The robot's controller, power modules and positioning receiver should come out in one go, on this part. It sits above the battery in a closed, dry bay on four rubber mounts with M4 studs.

Datum: midway between the rear mounts, x forward, y left. Mounts: x 0 and 246, y ±54. The bay's walls are at y ±72.5 and its front at x 262. The opening above starts at x -16 and is 192 mm wide.

Modules, each with two M4 screws (x, x; y):

- fuse holder 15, 77; 50
- contactor 95, 149; 38
- distribution block 19, 73; 20
- converter 169, 227; 36
- receiver 1, 71; -38
- relay 19, 73; -4

The controller board needs six M3 standoffs at x 92, 180 and 224, y -58 and 2. The load is about half a kilogram, shaken by the road. 200 a year.

Half a kilogram on four rubber mounts asks little strength, so a flat plate will do: 2 mm aluminium 5052, laser-cut, about 185 g. It needs no folded edges, and the bay is dry, so it stays uncoated.

The plate is 270 x 128 mm with 6 mm corners. That leaves 8.5 mm to each side wall and 4 mm to the front for movement on the rubber, and it passes up through the 192 mm opening.

Once the tray is in the bay nobody can hold a nut underneath. Twelve 5.4 mm holes therefore take pressed-in M4 nuts for the six modules, and six 4.2 mm holes take the board's standoffs. Any module can be changed from above. Four 4.5 mm holes drop over the mounts' studs, and four nuts on top free the whole tray.

The part in build123d (millimetres):

```python
"""Electronics tray. The origin is the robot's, on the ground under the drive axle: the brief's datum lies at x 26, y 0, and the plate between z 219 and 221."""

from dataclasses import dataclass
from math import cos, radians, sin
from build123d import *

UP, DOWN, FORE, AFT, LEFT, RIGHT = (0, 0, 1), (0, 0, -1), (1, 0, 0), (-1, 0, 0), (0, 1, 0), (0, -1, 0)
SIDES = (1, -1)  # left, right
SHEET, THIN, PLATE, DECK_T = 2, 1.5, 4, 2.5
CLEAR = {3: 3.4, 4: 4.5, 5: 5.5, 6: 6.6, 8: 9}
CLINCH = {4: (5.4, 7.9, 2), 5: (6.4, 8.7, 2), 8: (10.5, 12.7, 5.5)}  # shank, body, height
STANDOFF_D = 4.2
FLOOR_Z = 99
TUB_Y = 74
REAR_X = -93
TUB_REAR = REAR_X + THIN
PLATE_Y = 159
LEDGE_Z = 209
NOSE_FLOOR_Z = 236
DECK_Z = 282
NOSE_X = 524
NOSE_HALF = 135
TAPER = 4.5
UNDER_Z = DECK_Z - DECK_T
SKIRT_SCREW_Z = 267
HATCH_X = (-8, 424)
HATCH_SIDE_X = (18, 162, 211)
HATCH_SIDE_Y = 112
GASKET_GAP = 3
HATCH_Z = DECK_Z + GASKET_GAP + SHEET
FENDER_SCREW_X = 70
FENDER_SCREW_Y = 151
FRONT_HANDLE, REAR_HANDLE = (156, 44, 250), (240, 62, 262)  # span, stand-out, height
RACK_X = 157
RACK_Z = 373
STRAINER_AT = (-72, -168, 345)
PUMP_AT = (46, 0, 304)
TUBE_CLIP_AT = (REAR_X, -146, 265)
NOZZLE_AT = (-75, 0, 82)
BLOCK_SCREW = (11, -15)
BLOCK_HALF = NOZZLE_AT[0] - REAR_X - SHEET
PANEL_X = 344
COAX_CLIP_X = 431
RAIL = 20
RAIL_Z = 303
RAIL_TRAVEL = 40
RAIL_LIP = 1.8
BRACKET_T = 3
BRACKET_Z = RAIL_Z + RAIL / 2 + BRACKET_T
GUIDE_X = -64
GUIDE_L = 56
GUIDE_PITCH = (36, 34)
REAR_DISC_X = -322
HEAD_Z = (-17, 22)
HEAD_SCREW_X = (26, 38)
HEAD_COUNTERBORE = 5.5
HEAD_PLATE_T = 3
HEAD_PLATE_SCREW_X = (-40, 20)
HEAD_PLATE_SCREW_Y = 26
STAND_Y = 111
STAND_Z = 310
STAND_T = 3
PIVOT_X = -69
HINGE_T = 8
AXLE_Z = 150
FACE_Y = PLATE_Y + PLATE
WHEEL_ANGLE = {1: 229, -1: 326}
WHEEL_SEAT = 61
WHEEL_BOSS = 25
WHEEL_PCD = 60
REDUCER_W = 73
REDUCER_PCD = 75
QUILL_L = 78
WORM_Z = 40
MOTOR_X = 70
REDUCER_Y = PLATE_Y - REDUCER_W / 2
QUILL_Z = (REDUCER_Y - FACE_Y - QUILL_L / 2, REDUCER_Y - FACE_Y + QUILL_L / 2)
WASHER_T = 3
HUB_END = 67
MOTOR_PCD = 70
COVER_GLAND_Y = 10
SWIVEL_X = 452
TRAIL = 42
CASTER_R = 95
CROWN_Z = 212
CROWN_T = 6
FORK_GAP = 62
SWIVEL_BOLTS = (80, 60)
SWIVEL_FLANGE = 8
SWIVEL_DROP = 8
SWIVEL_RACE = 12
SWIVEL_SHOULDER_L = 16
SWIVEL_H = 2 * SWIVEL_RACE + SWIVEL_SHOULDER_L
SLEEVE_PROUD = 0.1
DOUBLER_Z = NOSE_FLOOR_Z - THIN - PLATE
SWIVEL_Z = DOUBLER_Z - SWIVEL_FLANGE - SWIVEL_DROP
BATTERY = (260, 130, 90)
BATTERY_X = 126
CHARGE_Y = -40
DRAWER_X = (REAR_X - GASKET_GAP, 282)
DOOR_SCREW_Y = 55
DOOR_SCREW_Z = (85, 219)
PULL = (120, 55)
PULL_Z = 135
DRAWER_TRAVEL = 180
CATCH_T = 0.8
CATCH_RAMP = 92
CATCH_STUDS = (12, 26)
CATCH_R = 4 * CATCH_T
CATCH_X = TUB_REAR + DRAWER_TRAVEL + CATCH_T + CATCH_R + CATCH_RAMP
PAD_GAP = 2
STRAP_Z = FLOOR_Z + 2 * SHEET + BATTERY[2] + PAD_GAP
SHELF_X = (14, 284)
SHELF_HALF = 64
MOUNT_H = 10
SHELF_Z = LEDGE_Z + MOUNT_H + SHEET
MOUNTS = [(x, s * 54) for s in SIDES for x in (26, 272)]
BOARD_AT = (184, -28)
BOARD_T = 1.6
BOARD_LIFT = 6
EAR_T, EAR_REACH = 3, 7
UNITS = {  # case sizes, and where each stands
    "Fuse holder": ((48, 22, 22), [(72, 50, SHELF_Z)]),
    "Contactor": ((40, 40, 30), [(148, 38, SHELF_Z)]),
    "Terminal block": ((40, 26, 16), [(72, 20, SHELF_Z)]),
    "Converter": ((44, 48, 22), [(224, 36, SHELF_Z)]),
    "RTK receiver": ((56, 46, 18), [(62, -38, SHELF_Z)]),
    "Precharge relay": ((40, 16, 18), [(72, -4, SHELF_Z)]),
    "Charge fuse": ((30, 18, 16), [(-56, CHARGE_Y, FLOOR_Z + SHEET)]),
    "Modem": ((48, 36, 16), [(356, -86, NOSE_FLOOR_Z)]),
    "Remote receiver": ((36, 24, 12), [(356, 86, NOSE_FLOOR_Z)]),
    "Motor drive": ((96, 68, 34), [(190, s * (REDUCER_Y - COVER_GLAND_Y), FLOOR_Z) for s in SIDES]),
}
IMU_AT, IMU_PITCH = (-14, THIN - TUB_Y, 236), 28
ENTRY_X = 72
ENTRY_Z = 252
ENTRY_SCREWS = 104
ENTRY_EAR = 8


def spot(at, way=UP, x=None):
    """A place whose z points along way."""
    return Plane(at, x_dir=x, z_dir=way).location


def ring(diameter, count, start=0, z=0):
    return [Location((diameter / 2 * cos(radians(start + 360 * k / count)), diameter / 2 * sin(radians(start + 360 * k / count)), z)) for k in range(count)]


def outline(corners):
    """A polygon; a corner's third number rounds it."""
    if sum(a[0] * b[1] - b[0] * a[1] for a, b in zip(corners, [*corners[1:], corners[0]])) < 0:
        corners = corners[::-1]
    with BuildSketch() as sketch:
        Polygon(*[p[:2] for p in corners], align=None)
        for x, y, radius in (p for p in corners if len(p) > 2):
            fillet(sketch.vertices().sort_by_distance((x, y, 0))[0], radius)
    return sketch.sketch


def oblong(x, y, radius=0):
    """The corners of a rectangle between two x and two y."""
    return [(a, b, radius) if radius else (a, b) for a, b in ((x[0], y[0]), (x[1], y[0]), (x[1], y[1]), (x[0], y[1]))]


def slab(plane, corners, thickness, mode=Mode.ADD):
    extrude(plane * outline(corners), amount=thickness, dir=plane.z_dir, mode=mode)


def pierce(spots, diameter, reach=14):
    with Locations(*spots):
        Cylinder(diameter / 2, 2 * reach, mode=Mode.SUBTRACT)


def along(x):
    """x as measured along the tapering flank."""
    return (x - NOSE_X) / cos(radians(TAPER))


FLANK = Plane((NOSE_X, NOSE_HALF, 0), (cos(radians(TAPER)), -sin(radians(TAPER)), 0), (-sin(radians(TAPER)), -cos(radians(TAPER)), 0)).offset(DECK_T)


def on_flank(x, z, out, side):
    at, way = FLANK.from_local_coords((along(x), z, -out)), -FLANK.z_dir
    return spot((at.X, side * at.Y, at.Z), (way.X, side * way.Y, 0), UP)


def pairs(xs, y, z, way=UP):
    return [spot((x, s * y, z), way) for s in SIDES for x in xs]


def ears(name):
    (length, _, _), stands = UNITS[name]
    return [spot((x + s * (length / 2 + EAR_REACH), y, z + EAR_T)) for x, y, z in stands for s in SIDES]


FLIP = Location((0, 0, 0), (180, 0, 0))
AXLE = {s: spot((0, s * FACE_Y, AXLE_Z), (0, s, 0), FORE) for s in SIDES}
SHAFT = {s: spot((0, s * FACE_Y, AXLE_Z), (0, s, 0), (cos(radians(a)), 0, sin(radians(a)))) for s, a in WHEEL_ANGLE.items()}
MOTOR = {s: spot((MOTOR_X, s * REDUCER_Y, AXLE_Z + WORM_Z), FORE, UP) for s in SIDES}
SWIVEL = Location((SWIVEL_X, 0, SWIVEL_Z))
CASTER = spot((SWIVEL_X - TRAIL, 0, CASTER_R), LEFT, FORE)
HEAD = Location((REAR_DISC_X, 0, RAIL_Z))
BLOCK = Location(NOZZLE_AT)
BOARD_Z = SHELF_Z + BOARD_LIFT
ENTRIES = [spot((ENTRY_X, s * TUB_Y, ENTRY_Z), (0, s, 0), FORE) for s in SIDES]
HINGE_SCREWS = [(38, s * 10) for s in SIDES], [(-8, s * 8) for s in SIDES]
GUIDE_SCREWS = [(a * GUIDE_PITCH[0] / 2, b * GUIDE_PITCH[1] / 2) for a in SIDES for b in SIDES]
NUT_BAR_HOLES = [s * GUIDE_PITCH[0] / 2 for s in SIDES]
SWIVEL_HOLES = [(a * SWIVEL_BOLTS[0] / 2, b * SWIVEL_BOLTS[1] / 2) for a in SIDES for b in SIDES]
BOARD_SCREWS = [(x, y) for x in (-66, 22, 66) for y in (-30, 30)]
STAND_SCREW_X = (-75, -30)
HEAD_PLATE_SCREWS = [(x, s * HEAD_PLATE_SCREW_Y) for s in SIDES for x in HEAD_PLATE_SCREW_X]
BLOCK_SCREWS = [(-BLOCK_HALF, s * BLOCK_SCREW[0], BLOCK_SCREW[1]) for s in SIDES]


@dataclass
class Fixing:
    """Screws with their heads at spots; grip further on lies the nut, if there is one. hosts: the copies that clinch parts are pressed into."""

    screw: str
    spots: list
    nut: str = ""
    grip: float = 0
    hosts: tuple = ()


WALLS, NOSE_SIDES, GUARDS, FENDERS = (tuple(f"{hand} {name}-1" for hand in ("Left", "Right")) for name in ("tub wall", "nose side", "guard", "fender"))
RACKS = ("Rack frame-1", "Rack frame-2")
DECK, HATCH, PAN, SHELF, REAR_WALL, NOSE_FLOOR = ((f"{name}-1",) for name in ("Deck", "Hatch", "Body pan", "Electronics tray", "Rear wall", "Nose floor"))
SHORT_M5, M5, LONG_M5, M4, CLINCH5, CLINCH4 = "Button screw M5x8", "Button screw M5x10", "Button screw M5x12", "Button screw M4x8", "Clinch nut M5", "Clinch nut M4"
HATCH_GRIP, DECK_GRIP = HATCH_Z - UNDER_Z, DECK_T + THIN
FIX = {
    "skirt": Fixing(SHORT_M5, [on_flank(x, SKIRT_SCREW_Z, DECK_T, s) for s in SIDES for x in (455, 323)], CLINCH5, DECK_T + SHEET, NOSE_SIDES),
    "guard top": Fixing(SHORT_M5, [on_flank(x, SKIRT_SCREW_Z, DECK_T, s) for s in SIDES for x in (238, 183)], CLINCH5, DECK_T + THIN, GUARDS),
    "guard foot": Fixing(SHORT_M5, pairs((202, 244), 162, FLOOR_Z - SHEET, DOWN), CLINCH5, SHEET + THIN, GUARDS),
    "nose": Fixing(M5, [spot((NOSE_X + SHEET, s * 114, z), FORE) for s in SIDES for z in (268, 248)], CLINCH5, 2 * SHEET + DECK_T, NOSE_SIDES),
    "deck": Fixing(SHORT_M5, pairs((-55,), 94, DECK_Z), CLINCH5, DECK_GRIP, REAR_WALL),
    "fender front": Fixing(M5, pairs((FENDER_SCREW_X,), FENDER_SCREW_Y, DECK_Z), CLINCH5, DECK_GRIP + SHEET, FENDERS),
    "left fender": Fixing(LONG_M5, [spot((x, FENDER_SCREW_Y, DECK_Z + STAND_T)) for x in STAND_SCREW_X], CLINCH5, STAND_T + DECK_GRIP + SHEET, FENDERS[:1]),
    "right fender": Fixing(LONG_M5, [spot((x, -FENDER_SCREW_Y, DECK_Z + SHEET)) for x in STAND_SCREW_X], CLINCH5, DECK_GRIP + 2 * SHEET, FENDERS[1:]),
    "stand": Fixing(M5, [spot((x, 65, DECK_Z + STAND_T)) for x in STAND_SCREW_X], CLINCH5, STAND_T + DECK_GRIP, REAR_WALL),
    "bracket": Fixing(M5, pairs((-63, -27), 45, DECK_Z + BRACKET_T), CLINCH5, BRACKET_T + DECK_GRIP, REAR_WALL),
    "pedestal": Fixing(SHORT_M5, pairs((464, 509), 48, DECK_Z + SHEET), CLINCH5, SHEET + DECK_T, DECK),
    "hatch front": Fixing(M5, pairs((HATCH_X[1] - 11,), 110, HATCH_Z), CLINCH5, HATCH_GRIP, DECK),
    "hatch rear": Fixing(LONG_M5, pairs((HATCH_X[0] + 9,), 128, HATCH_Z), CLINCH5, HATCH_GRIP + THIN, WALLS),
    "hatch side": Fixing("Button screw M4x12", pairs(HATCH_SIDE_X, HATCH_SIDE_Y, HATCH_Z), CLINCH4, HATCH_GRIP + THIN, WALLS),
    "rack": Fixing(SHORT_M5, pairs((RACK_X - 137, RACK_X + 137), 89, HATCH_Z + SHEET), CLINCH5, 2 * SHEET, HATCH),
    "pump": Fixing(M4, pairs((PUMP_AT[0] + 22,), 21, HATCH_Z + EAR_T), CLINCH4, EAR_T + SHEET, HATCH),
    "door top": Fixing(M5, [spot((DRAWER_X[0] - SHEET, s * DOOR_SCREW_Y, DOOR_SCREW_Z[1]), AFT) for s in SIDES], CLINCH5, SHEET + GASKET_GAP + THIN, REAR_WALL),
    "door foot": Fixing(M5, [spot((DRAWER_X[0] - SHEET, s * DOOR_SCREW_Y, DOOR_SCREW_Z[0]), AFT) for s in SIDES], CLINCH5, 2 * SHEET + GASKET_GAP, PAN),
    "pull": Fixing(LONG_M5, [spot((DRAWER_X[0] + SHEET, s * PULL[0] / 2, PULL_Z), FORE) for s in SIDES]),
    "entries": Fixing(LONG_M5, [p * Pos(s * ENTRY_SCREWS / 2, 0, ENTRY_EAR) for p in ENTRIES for s in SIDES], CLINCH5, ENTRY_EAR + THIN, WALLS),
    "tube clip": Fixing(M4, [spot(TUBE_CLIP_AT, AFT) * Pos(0, 0, EAR_T)], CLINCH4, EAR_T + THIN, REAR_WALL),
    "coax clip": Fixing("Button screw M4x12", [spot((COAX_CLIP_X, 0, DECK_Z))], "Lock nut M4", DECK_T + EAR_T),
    "hinge front": Fixing("Button screw M5x16", [spot((PIVOT_X + x, STAND_Y + y, STAND_Z + HINGE_T)) for x, y in HINGE_SCREWS[0]], CLINCH5, HINGE_T + STAND_T, ("Mast pedestal-1",)),
    "hinge rear": Fixing(M5, [spot((PIVOT_X + x, STAND_Y + y, STAND_Z - STAND_T), DOWN) for x, y in HINGE_SCREWS[1]]),
    "tray units": Fixing(M4, [p for name in list(UNITS)[:6] for p in ears(name)], CLINCH4, EAR_T + SHEET, SHELF),
    "nose units": Fixing(M4, ears("Modem") + ears("Remote receiver"), CLINCH4, EAR_T + THIN, NOSE_FLOOR),
    "drives": Fixing(M4, ears("Motor drive"), CLINCH4, EAR_T + SHEET, PAN),
    "mounts": Fixing("Rubber mount", [spot((x, y, LEDGE_Z)) for x, y in MOUNTS], CLINCH4, SHEET, tuple(f"Tray ledge-{k}" for k in (1, 2, 3, 4))),
    "tray": Fixing("", [spot((x, y, SHELF_Z - SHEET), DOWN) for x, y in MOUNTS], "Lock nut M4", SHEET),
    "IMU": Fixing(M4, [spot((IMU_AT[0] + s * IMU_PITCH / 2, -TUB_Y, IMU_AT[2]), RIGHT) for s in SIDES]),
    "strainer": Fixing(M4, [spot((STRAINER_AT[0] + s * 9, STRAINER_AT[1] + SHEET, STRAINER_AT[2]), LEFT) for s in SIDES]),
    "board": Fixing("Button screw M3x6", [spot((BOARD_AT[0] + x, BOARD_AT[1] + y, BOARD_Z + BOARD_T)) for x, y in BOARD_SCREWS], "Standoff M3x8", BOARD_T, SHELF),
    "panel": Fixing("Button screw M3x6", [spot((PANEL_X, y, HATCH_Z - SHEET), DOWN) for y in (-77, 40)], "Standoff M3x18", SHEET, ("Button panel-1",)),
    "tank tray": Fixing(M4, pairs((RACK_X - 132, RACK_X + 132), 62, RACK_Z + SHEET), CLINCH4, 2 * SHEET, RACKS),
    "strap": Fixing("Stud M4x12", [spot((BATTERY_X + s * (BATTERY[0] / 2 + 15), 0, FLOOR_Z), DOWN) for s in SIDES], "Lock nut M4", 2 * SHEET, ("Battery drawer-1",)),
    "charge fuse": Fixing("Stud M4x12", [p * Pos(0, 0, -EAR_T - SHEET) * FLIP for p in ears("Charge fuse")], "Lock nut M4", SHEET + EAR_T, ("Battery drawer-1",)),
    "catch": Fixing("Stud M4x12", [spot((CATCH_X + x, 0, STRAP_Z - SHEET), DOWN) for x in CATCH_STUDS], "Lock nut M4", SHEET + CATCH_T, ("Battery strap-1",)),
    "front handle": Fixing("Button screw M8x16", [spot((NOSE_X - DECK_T, s * FRONT_HANDLE[0] / 2, FRONT_HANDLE[2]), AFT) for s in SIDES]),
    "rear handle": Fixing("Button screw M8x20", [spot((TUB_REAR + PLATE, s * REAR_HANDLE[0] / 2, REAR_HANDLE[2]), FORE) for s in SIDES]),
    "rail guide": Fixing("Button screw M4x12", [spot((GUIDE_X + x, y, BRACKET_Z)) for x, y in GUIDE_SCREWS]),
    "rail": Fixing(M4, [spot((GUIDE_X + x, 0, BRACKET_Z)) for x in NUT_BAR_HOLES]),
    "rail stops": Fixing("Button screw M4x5", [spot((x, 0, RAIL_Z - RAIL / 2), DOWN, FORE) for x in (GUIDE_X + GUIDE_L / 2 + 3.8, GUIDE_X - GUIDE_L / 2 - 3.8 - RAIL_TRAVEL)], "T-nut M4", RAIL_LIP),
    "head": Fixing("Button screw M4x12", [HEAD * spot((x, 0, HEAD_Z[1] - HEAD_COUNTERBORE), UP, FORE) for x in HEAD_SCREW_X], "T-nut M4", HEAD_Z[1] - HEAD_COUNTERBORE - RAIL / 2 + RAIL_LIP),
    "head plate": Fixing("Button screw M4x12", [HEAD * Pos(x, y, HEAD_Z[1] + HEAD_PLATE_T) for x, y in HEAD_PLATE_SCREWS]),
    "nozzle head": Fixing(M5, [BLOCK * spot(at, AFT) * Pos(0, 0, SHEET) for at in BLOCK_SCREWS]),
    "swivel": Fixing("Button screw M8x20", [SWIVEL * spot((x, y, SWIVEL_DROP), DOWN) for x, y in SWIVEL_HOLES], "Clinch nut M8", SWIVEL_FLANGE + PLATE, ("Caster doubler-1",)),
    "kingpin": Fixing("Bolt M12x70", [spot((SWIVEL_X, 0, CROWN_Z - CROWN_T - WASHER_T), DOWN)], "Lock nut M12", SWIVEL_Z + SWIVEL_H + SLEEVE_PROUD + 2 * WASHER_T - CROWN_Z + CROWN_T),
    "caster axle": Fixing("Axle bolt M12x90", [CASTER * Pos(0, 0, FORK_GAP / 2 + PLATE)], "Lock nut M12", FORK_GAP + 2 * PLATE),
}
for side, hand in zip(SIDES, ("left", "right")):
    FIX |= {
        f"{hand} reducer": Fixing("Cap screw M6x12", [AXLE[side] * p for p in ring(REDUCER_PCD, 4, 45)]),
        f"{hand} shaft": Fixing("Button screw M6x16", [SHAFT[side] * Pos(0, 0, QUILL_Z[0] - WASHER_T) * FLIP]),
        f"{hand} motor": Fixing("Cap screw M4x16", [MOTOR[side] * p for p in ring(MOTOR_PCD, 4, 45, 8)]),
        f"{hand} hub": Fixing("Button screw M8x16", [SHAFT[side] * Pos(0, 0, HUB_END + WASHER_T)]),
        f"{hand} wheel": Fixing("Button screw M8x35", [SHAFT[side] * p for p in ring(WHEEL_PCD, 4, 0, WHEEL_SEAT + WHEEL_BOSS)]),
    }


def holes(*keys):
    return [p for key in keys for p in FIX[key].spots]


with BuildPart() as tray:
    slab(Plane.XY.offset(SHELF_Z - SHEET), oblong(SHELF_X, (-SHELF_HALF, SHELF_HALF), 6), SHEET)
    pierce(holes("tray units"), CLINCH[4][0])
    pierce(holes("board"), STANDOFF_D)
    pierce(holes("tray"), CLEAR[4])

result = tray.part
```
